Tightening this piece clamps the cable in an outdoor AC connector. Its neighbour is a plastic neck; heights are from the neck's end.

- The neck has an M25 × 1.5 outside thread, 13.5 mm long.
- Twelve fingers rise 10 mm from its end, 20.2 mm across outside at the tips. They must be bent inward by 2.3 mm, within 5 mm of travel, and no further.
- A rubber head, 16 mm across, stands 1 mm above the tips.
- Cable up to 13 mm passes through.
- It is run on by hand and tightened to 3 N·m with a 29 mm open spanner. It must not loosen by itself.
- Limits: 38 mm across, 12 mm above the finger tips before tightening.
- It lives in sun and rain, and 200,000 are needed a year.

Turning must become inward motion, so a cone inside bears on the finger tips. At 42° to the axis, 2.8 mm of travel gives 2.8 × tan 42° = 2.5 mm, less about 0.2 mm as the leaning tips drop: the 2.3 mm asked. An inner step then seats on the neck's end and protects the fingers.

The thread's lead angle is only about 1.1°, so finger pressure can't unscrew it. At first touch 6.8 mm of thread is engaged, and 9.6 mm when seated.

I mould it in black flame-retardant nylon. An unscrewing core forms the thread, and the six flats keep the nut from turning with it. They are 28.7 mm across, for the 29 mm spanner, and run out above a round skirt.

The cable hole is 14.4 mm, with a chamfer at its outer edge. The top is domed. The nut is 30.5 mm across and 21 mm high.

The part in CadQuery (millimetres):

```python
"""Gland nut, with its open end down at z = 0: the neck's end stands at z = 6.8 at first touch and at z = 9.6 when seated.

SHOULDER_Z, NECK_TOP, TIP_Z and NUT_Z are heights from the connector's far rim, 52.5 mm below the neck's end.
"""

from math import radians, tan
import cadquery as cq

DRAFT = 0.8
PLAY = 0.15
EDGE = 0.3
SLOPE = tan(radians(DRAFT))
SHOULDER_Z = 39
WALL = 2
THREAD_D = 25
NECK_L = 13.5
CROWN_R = 9.3
FINGER_L = 10
FINGER_ROOT = 0.95
NECK_TOP = SHOULDER_Z + NECK_L
TIP_R = CROWN_R + FINGER_ROOT - SLOPE * FINGER_L
TIP_Z = NECK_TOP + FINGER_L
NUT_D, NUT_H, NUT_FLATS, NUT_HOLE, HOLE_CHAMFER = 30.5, 21, 28.7, 14.4, 0.7
SKIRT_H, RUN_OUT, HEX_TOP, DOME_Z, DOME_D, DOME_R = 3.4, 1, 14.1, 15.5, 27, 5.3
NUT_GAP = 6.7
CONE_R, CONE_ANGLE, NUT_TRAVEL = 11.5, 42, 2.8  # the fingers close by 2.3 mm before the nut seats on the neck's end
NUT_Z, NUT_THREAD_L = SHOULDER_Z + NUT_GAP, NECK_L - NUT_GAP + NUT_TRAVEL


def corner(r, z):
    return cq.selectors.NearestToPointSelector((r, z, 0))


def nut_bore():
    """The room inside the nut: thread, seat, the cone that touches the finger tips, and the cable hole up to its chamfer."""
    thread_r, hole_r = THREAD_D / 2, NUT_HOLE / 2
    cone = [(r, TIP_Z - NUT_Z + (TIP_R - r) / tan(radians(CONE_ANGLE))) for r in (CONE_R - PLAY, hole_r)]
    section = (
        cq.Sketch()
        .polygon([(0, 0), (thread_r + EDGE, 0), (thread_r, EDGE), (thread_r, NUT_THREAD_L), (CONE_R, NUT_THREAD_L), *cone,
                  (hole_r, NUT_H - HOLE_CHAMFER), (0, NUT_H - HOLE_CHAMFER), (0, 0)])
        .vertices(corner(*cone[0])).fillet(WALL)
        .reset()
    )
    return cq.Workplane("XZ").placeSketch(section).revolve(360, (0, 0, 0), (0, 1, 0))


r, hole_r, flat, flat_z = NUT_D / 2, NUT_HOLE / 2, NUT_FLATS / 2, SKIRT_H + RUN_OUT
outline = (
    cq.Sketch()
    .polygon([(0, 0), (r, 0), (r - SLOPE * HEX_TOP, HEX_TOP), (DOME_D / 2, DOME_Z), (DOME_D / 2 - EDGE, NUT_H),
              (hole_r + HOLE_CHAMFER, NUT_H), (hole_r, NUT_H - HOLE_CHAMFER), (0, NUT_H - HOLE_CHAMFER), (0, 0)])
    .vertices(corner(DOME_D / 2, NUT_H)).fillet(DOME_R)
    .reset()
    .vertices(corner(DOME_D / 2, DOME_Z)).fillet(2 * EDGE)
    .reset()
)
nut = cq.Workplane("XZ").placeSketch(outline).revolve(360, (0, 0, 0), (0, 1, 0)).cut(nut_bore())

# six spanner flats that run out above the skirt
spanner_flat = (
    cq.Workplane("YZ")
    .polyline([(r + RUN_OUT, SKIRT_H - RUN_OUT), (r + RUN_OUT, NUT_H), (flat - SLOPE * (NUT_H - flat_z), NUT_H), (flat, flat_z)])
    .close()
    .extrude(r / 2, both=True)
)
for angle in range(0, 360, 60):
    nut = nut.cut(spanner_flat.rotate((0, 0, 0), (0, 0, 1), angle))

result = nut
```
